The front half of a drone's upswept left wing tip. Coordinates: x outboard, y aft, z up from the wing's underside.

- Fair through stations x/z/roll°/leading y/trailing y/share s: 2560/0/0/92/645/1; 2612/6/14/102/639/.88; 2660/26/32/132/638/.72; 2702/60/48/190/648/.56; 2732/104/62/295/665/.44; 2750/146/70/440/680/.36; 2757/171/74/625/687/.3.
- Section, chord c, fraction u: top (24(1-u)+0.246c√u(1-u))s+3u; bottom 24s(1-√(5u))² to u=0.2, then flat.
- Wing skins end at x 2560, 1.4 thick above, 1.2 below. Inboard the wing grows evenly, to leading edge y 0 and chord 780 at x 1810. A 40 mm spar at y 312, z 33 ends at x 2570.
- The rear half starts at y 400, with 8.3 and 8.9 mm holes, 7 deep, at x/z 2590/22 and 2672/54.
- A lamp lens fills the nose ahead of x/y 2563/136, 2625/152, 2672/212, 2790/212. Its 34 x 16 mm lamp board lies against the wall behind it, centred 26 mm along from the first of these points, at z 30; the leads come through that wall 24 mm further out.
- A 30 x 8 mm compass at y 250, near x 2591, must come out from outside; leads arrive at y 190, z 32.

The surface twists, tapers and curls up, and the piece must also hold a spar, a compass and a lens. Sintered PA12 gives all that in one shell. The wall is about 1.3 mm at the root and thickens outward, with closing walls at the rear joint and behind the lens.

Two things carry it. A hollow spigot reaches 22 mm into the wing and is glued inside both skins; a 40.4 mm hole in the 2.5 mm root wall takes the end of the spar. The spigot's gap is 0.15 mm at the tip and along the flat underside. But the spigot is straight and the wing grows inboard, so at its inner end the gap is about 0.8 mm under the upper skin and 2.8 mm at the nose. It must be set in thickened epoxy, which fills that.

On the rear face stand two 8 mm pegs, 6 mm long. The tighter hole locates the rear half, and the looser one only stops it from turning, so a small error in spacing does no harm.

The compass sits in a 30.3 mm pocket that opens downward, so it can be changed without opening the wing. A 16 mm hole in the root lets the leads in, and a 10 mm hole in the rear wall empties the powder.

CAD program (build123d, mm):

```python
"""Winglet front left."""

import math
from bisect import bisect
from functools import cache
from build123d import *

BOND = 0.15
SKIN = 1.2
UPPER_SKIN = 1.4
SHELL = 1.2
SOCKET_PLAY = 0.4
CHORD = 780
NOSE_H = 24
EDGE_T = 3
CAMBER = 0.246
KINK_X = 1810
TIP_X = 2560
TIP_LE = 92
TIP_CHORD = 553
WINGLET = [  # x and z of the underside, roll, leading and trailing edge, share of the wing's thickness
    (TIP_X, 0, 0, TIP_LE, TIP_LE + TIP_CHORD, 1), (2612, 6, 14, 102, 639, 0.88), (2660, 26, 32, 132, 638, 0.72), (2702, 60, 48, 190, 648, 0.56),
    (2732, 104, 62, 295, 665, 0.44), (2750, 146, 70, 440, 680, 0.36), (2757, 171, 74, 625, 687, 0.3)]
WINGLET_SPLIT = 400  # in two for the printer's room
LENS_EDGE = [(2563, 136), (2625, 152), (2672, 212), (2790, 212)]
COMPASS, COMPASS_Y = (30, 8), 250  # one in each winglet, 1.9 m from the lift cables
TIP_SPAR = (312, 33)
TIP_SPAR_D = 40
TIP_SPAR_X = (1520, 2570)
Y = Vector(0, 1, 0)
Z = Vector(0, 0, 1)


def sin(degrees):
    return math.sin(math.radians(degrees))


def cos(degrees):
    return math.cos(math.radians(degrees))


def steps(a, b, n):
    return [a + (b - a) * k / n for k in range(n + 1)]


def at(origin, z=Z, x=None):
    return Location(Plane(Vector(origin), x_dir=x, z_dir=Vector(z)))


def handed(part, side, about=Plane.YZ):
    return part if side > 0 else mirror(part, about)


def box(x0, x1, y0, y1, z0, z1):
    return Solid.make_box(x1 - x0, y1 - y0, z1 - z0, Plane((x0, y0, z0)))


def rod(d, a, b):
    a, b = Vector(a), Vector(b)
    return Solid.make_cylinder(d / 2, (b - a).length, Plane(a, z_dir=b - a))


def prism(points, z0, z1):
    return Solid.extrude(Face(Wire.make_polygon([(x, y, z0) for x, y in points])), (0, 0, z1 - z0))


def cut(*shapes):
    add(list(shapes), mode=Mode.SUBTRACT)


def smooth(knots, rows):
    """A natural cubic spline through rows of sizes."""
    h = [b - a for a, b in zip(knots, knots[1:])]
    bends = []
    for col in zip(*rows):
        c, d = [0], [0]
        for k in range(1, len(h)):
            pivot = 2 * (h[k - 1] + h[k]) - h[k - 1] * c[-1]
            c.append(h[k] / pivot)
            d.append((6 * ((col[k + 1] - col[k]) / h[k] - (col[k] - col[k - 1]) / h[k - 1]) - h[k - 1] * d[-1]) / pivot)
        m = [0]
        for ck, dk in zip(c[::-1], d[::-1]):
            m.insert(0, dk - ck * m[0])
        bends.append((col, m))

    def row(u):
        k = min(max(bisect(knots, u) - 1, 0), len(h) - 1)
        b = (u - knots[k]) / h[k]
        return [(1 - b) * v[k] + b * v[k + 1] + (((1 - b) ** 3 - 1 + b) * m[k] + (b ** 3 - b) * m[k + 1]) * h[k] ** 2 / 6 for v, m in bends]
    return row


def spline(points):
    return Edge.make_spline([Vector(p) for p in points], parameters=list(range(len(points))))


def outline(*runs):
    """A closed wire of runs of points (a spline each, or a line), with straight edges across the gaps between them."""
    runs, edges = [[Vector(p) for p in run] for run in runs], []
    for run, after in zip(runs, runs[1:] + runs[:1]):
        if len(run) > 1:
            edges.append(spline(run) if len(run) > 2 else Edge.make_line(*run))
        if (after[0] - run[-1]).length > 1e-5:
            edges.append(Edge.make_line(run[-1], after[0]))
    return Wire(edges)


def inside_of(curve, ts, inset):
    """Points of a plane curve, moved to its right by inset."""
    points = []
    for t in ts:
        (x, y), (xa, ya), (xb, yb) = curve(t), curve(t - 1e-5), curve(t + 1e-5)
        run = math.hypot(xb - xa, yb - ya)
        points.append((x + inset * (yb - ya) / run, y - inset * (xb - xa) / run))
    return points


def wing_station(x):
    f = max(0, (abs(x) - KINK_X) / (TIP_X - KINK_X))
    return TIP_LE * f, CHORD + (TIP_CHORD - CHORD) * f


def wing_runs(le, chord, inset=0, end=1.0, share=1):
    """The section's upper run, and the nose and flat of its lower run, each from the leading edge aft."""
    upper = inside_of(lambda t: (le + chord * t * t, (NOSE_H * (1 - t * t) + CAMBER * chord * t * (1 - t * t)) * share + EDGE_T * t * t), steps(0, math.sqrt(end), 20), inset)
    nose = inside_of(lambda t: (le + 0.2 * chord * t * t, NOSE_H * share * (1 - t) ** 2), steps(0, 1, 16), -inset)
    return upper, nose, [nose[-1], (upper[-1][0], inset)]


def wing_inside(x, gap, end):
    """The same runs, gap inside the skins at x."""
    (upper, _, _), (_, nose, flat) = (wing_runs(*wing_station(x), skin + gap, end) for skin in (UPPER_SKIN, SKIN))
    return upper, [upper[0], *nose[1:]], [flat[0], (upper[-1][0], SKIN + gap)]


def wing_wire(runs, plane=Plane.XY):
    upper, nose, flat = ([plane.from_local_coords(p) for p in run] for run in runs)
    return outline(upper, flat[::-1], nose[::-1])


winglet_row = smooth(range(len(WINGLET)), WINGLET)


@cache
def winglet_body(inset=0):
    wires = []
    for k in steps(0, 6, 24) if not inset else steps(0, 4, 16):
        x, z, roll, le, te, share = winglet_row(k)
        plane = Plane((x + 2.5 * (inset > 0 and k == 0), 0, z), x_dir=Y, z_dir=(cos(roll), 0, sin(roll)))
        wires.append(wing_wire(wing_runs(le, te - le, inset * (1 + 0.15 * k), 0.92 if inset else 1, share), plane))
    return Solid.make_loft(wires)


def lens_room(grow=0):
    edge = [(x - grow * 0.5, y + grow) for x, y in LENS_EDGE]
    return prism([(edge[0][0], 40), *edge, (edge[-1][0], 40)], -20, 220)


LAMP_WAY = (Vector(LENS_EDGE[1]) - Vector(LENS_EDGE[0])).normalized()
LAMP = at(Vector(LENS_EDGE[0]) + LAMP_WAY * 26 + Z * 30, LAMP_WAY.cross(Z), LAMP_WAY)


@cache
def winglet_shell():
    with BuildPart() as shell:
        add(winglet_body())
        with BuildPart(mode=Mode.SUBTRACT):
            add(winglet_body(SHELL + 0.1))
            cut(box(2500, 2800, WINGLET_SPLIT - 1.5, WINGLET_SPLIT + 1.5, -20, 220), lens_room(2.5))
    return shell.part


WINGLET_PEGS = [(2590, 22), (2672, 54)]
COMPASS_SEAT = (lambda x, z, roll, *_: at((x, COMPASS_Y, z), (-sin(roll), 0, cos(roll)), Y))(*winglet_row(0.6)) * Pos(0, 0, 0.8)
side = 1

y = WINGLET_SPLIT - 0.05
spigot = lambda gap, share, x0, x1: Solid.extrude(Face(wing_wire(wing_inside(TIP_X, gap, share), Plane.YZ.offset(x0))), (x1 - x0, 0, 0))
with BuildPart() as front:
    add(winglet_shell())
    cut(box(2500, 2800, y, 800, -20, 220), lens_room())
    add(spigot(BOND, 0.53, TIP_X - 22, TIP_X + 1).cut(spigot(2, 0.525, TIP_X - 23, TIP_X + 2)))
    add([rod(8, (x, y - 1, z), (x, y + 6, z)) for x, z in WINGLET_PEGS])
    cut(rod(TIP_SPAR_D + SOCKET_PLAY, (TIP_X - 30, *TIP_SPAR), (TIP_SPAR_X[1] + 1, *TIP_SPAR)), rod(16, (TIP_X - 5, 190, 32), (TIP_X + 8, 190, 32)))
    cut(rod(10, (2630, y - 5, 32), (2630, y + 5, 32)), LAMP * rod(6, (24, 0, 1), (24, 0, -6)))
    add(COMPASS_SEAT * rod(COMPASS[0] + 3, (0, 0, 0.2), (0, 0, COMPASS[1] + 1.5)))  # a pocket for the compass
    cut(*(COMPASS_SEAT * rod(d, (0, 0, -4), (0, 0, depth)) for d, depth in ((COMPASS[0] + 0.3, COMPASS[1] + 0.1), (8, COMPASS[1] + 3))))

result = handed(front.part, side)
```
